This plate is the roof of a drone's body and the floor of its electronics deck. A second plate lies 22 mm below, joined by spacers and webs. It carries a 0.45 kg scanner and a 0.22 kg computer at 3 g. Ten a year.

Positions in mm from the craft's centre, y forward; M3 unless noted:
- Tube clamps: (±46, ±154), (±46, ±178)
- Plug panel: (±30, -189)
- Guards: (±46, ±189)
- Spacers: (±58, ±74), (±58, ±114)
- Leg webs: (±59.4, ±30)
- Leg bolts' heads, 5.5 across, seated on the webs: (±59.4, ±4.5)
- Autopilot: (±16, 29), (±16, -69)
- Computer: (±47.5, 25), (±47.5, -65)
- Scanner: (±40, 60), (±40, 140)
- Rangefinder: (±20, -106)
- Antennas, 6 mm thread: (±57, 40)

Leads run outside x = ±66. Others rise through the plate. The camera looks up past the nose: keep |x| < 35 open ahead of y = 160. The deck must lift off without freeing the legs.

The plate is a flat pattern of many holes, so it is cut by laser from 7075-T6, which takes knocks from the guards. With a second plate tied 22 mm below, the sheet takes the body's bending as tension and compression, so it is kept to 1.5 mm.

The outline is 130 mm wide, inside the leads, and runs to y = ±196, 7 mm past the last screws. A notch 76 mm wide, back to y = 156, frees the camera's view.

Seven windows let air and leads through and save weight. Beside the front windows, 14 mm rails remain along the edges; each spacer's hole has 5.3 mm of metal on both sides there.

Over the leg bolts the holes are 6.2 mm, so the 5.5 mm heads pass through and stay on the webs. The deck then comes off with the legs still bolted. Antenna holes are 6.5 mm, and all others 3.4 mm.

The part in build123d (millimetres):

```python
"""Upper plate."""

import math
from build123d import *

CLEAR_M3 = 3.4
FRAME_Z = 290
ARM_Y = 166
CLAMP_H = 11
CLAMP_X = 46
CLAMP_BOLT = 12
PLATE_T, UPPER_T = 2, 1.5
PLATE_X, PLATE_Y, SHOULDER_X, WAIST_Y = 65, 196, 52, 154
END_BOLT_Y, TAIL_BOLT_X, GUARD_BOLT_X = 189, 30, 46
VIEW_NOTCH_X, VIEW_NOTCH_Y = 38, 156
LOWER_TOP = FRAME_Z - CLAMP_H
LOWER_UNDER = LOWER_TOP - PLATE_T
SPACER_X, SPACER_Y = 58, (74, 114)
WEB_SCREW_Y = 30
WEB_HEAD_HOLE = 6.2
UPPER_WINDOWS = [(37, -21, 22, 74), (-37, -21, 22, 74), (0, -20, 36, 80), (0, 94, 62, 104), (44, 100, 14, 60), (-44, 100, 14, 60), (0, -169, 68, 22)]
WINDOW_R = 5
SKID_X = 210
SKID_CAP_D = 22
SKID_Z = SKID_CAP_D / 2
LEG_SPLAY = 30
SIN_SPLAY, COS_SPLAY = math.sin(math.radians(LEG_SPLAY)), math.cos(math.radians(LEG_SPLAY))
LEG_REACH = (LOWER_UNDER - SKID_Z) / COS_SPLAY  # along the leg, from the skid's axis to the lower plate
LEG_ROOT_X = SKID_X - LEG_REACH * SIN_SPLAY
BRACKET_SCREW_X, BRACKET_SCREW_Y = (-13, 3), (-4.5, 4.5)
WEB_X = LEG_ROOT_X + BRACKET_SCREW_X[1]
RANGE_SCREW_X = 20
RANGE_UP_Y = -106
PILOT_Y = -20
PILOT_DAMPERS = (32, 98)
COMPUTER_HOLES = (95, 90)
SCANNER_Y = 100
DECK_POSTS = 80
ANTENNA_X = 57
ANTENNA_Y = 40
ANTENNA_HOLE = 6.5
SIGNS = (1, -1)
CORNERS = [(1, 1), (-1, 1), (-1, -1), (1, -1)]  # front right, front left, rear left, rear right


def four(width, length, y=0):
    """The corners of a rectangle that is centred on the line x = 0."""
    return [(sx * width / 2, y + sy * length / 2) for sx, sy in CORNERS]


def pairs(x, ys):
    return [(side * x, y) for y in ys for side in SIGNS]


CLAMP_BOLTS = [(sx * CLAMP_X, sy * ARM_Y + side * CLAMP_BOLT) for sx, sy in CORNERS for side in SIGNS]
TAIL_BOLTS, GUARD_BOLTS = pairs(TAIL_BOLT_X, [-END_BOLT_Y]), four(2 * GUARD_BOLT_X, 2 * END_BOLT_Y)
FRAME_SPACERS = [at for y in SPACER_Y for at in four(2 * SPACER_X, 2 * y)]
WEB_BOLTS = pairs(WEB_X, BRACKET_SCREW_Y)
WEB_SCREWS = four(2 * WEB_X, 2 * WEB_SCREW_Y)
PILOT_MOUNTS = four(*PILOT_DAMPERS, PILOT_Y)
COMPUTER_MOUNTS, DECK_MOUNTS = four(*COMPUTER_HOLES, PILOT_Y), four(DECK_POSTS, DECK_POSTS, SCANNER_Y)
RANGE_UP_SCREWS = pairs(RANGE_SCREW_X, [RANGE_UP_Y])


def main_plate_sketch(windows):
    """The outline that both main plates share; the notch in the nose frees the camera's view upward."""
    side = [(SHOULDER_X, PLATE_Y), (PLATE_X, WAIST_Y), (PLATE_X, -WAIST_Y), (SHOULDER_X, -PLATE_Y)]
    with BuildSketch() as sketch:
        Polygon(*side[::-1], *[(-x, y) for x, y in side], align=None)
        with Locations((0, PLATE_Y)):
            Rectangle(2 * VIEW_NOTCH_X, 2 * (PLATE_Y - VIEW_NOTCH_Y), mode=Mode.SUBTRACT)
        fillet(sketch.vertices(), 4)
        for x, y, width, length in windows:
            with Locations((x, y)):
                RectangleRounded(width, length, WINDOW_R, mode=Mode.SUBTRACT)
    return sketch.sketch


with BuildPart() as plate:
    extrude(main_plate_sketch(UPPER_WINDOWS), UPPER_T)
    with Locations(*CLAMP_BOLTS, *TAIL_BOLTS, *GUARD_BOLTS, *FRAME_SPACERS, *WEB_SCREWS, *PILOT_MOUNTS, *COMPUTER_MOUNTS, *DECK_MOUNTS, *RANGE_UP_SCREWS):
        Hole(CLEAR_M3 / 2)
    with Locations(*WEB_BOLTS):
        Hole(WEB_HEAD_HOLE / 2)
    with Locations(*pairs(ANTENNA_X, [ANTENNA_Y])):
        Hole(ANTENNA_HOLE / 2)

result = plate.part
```
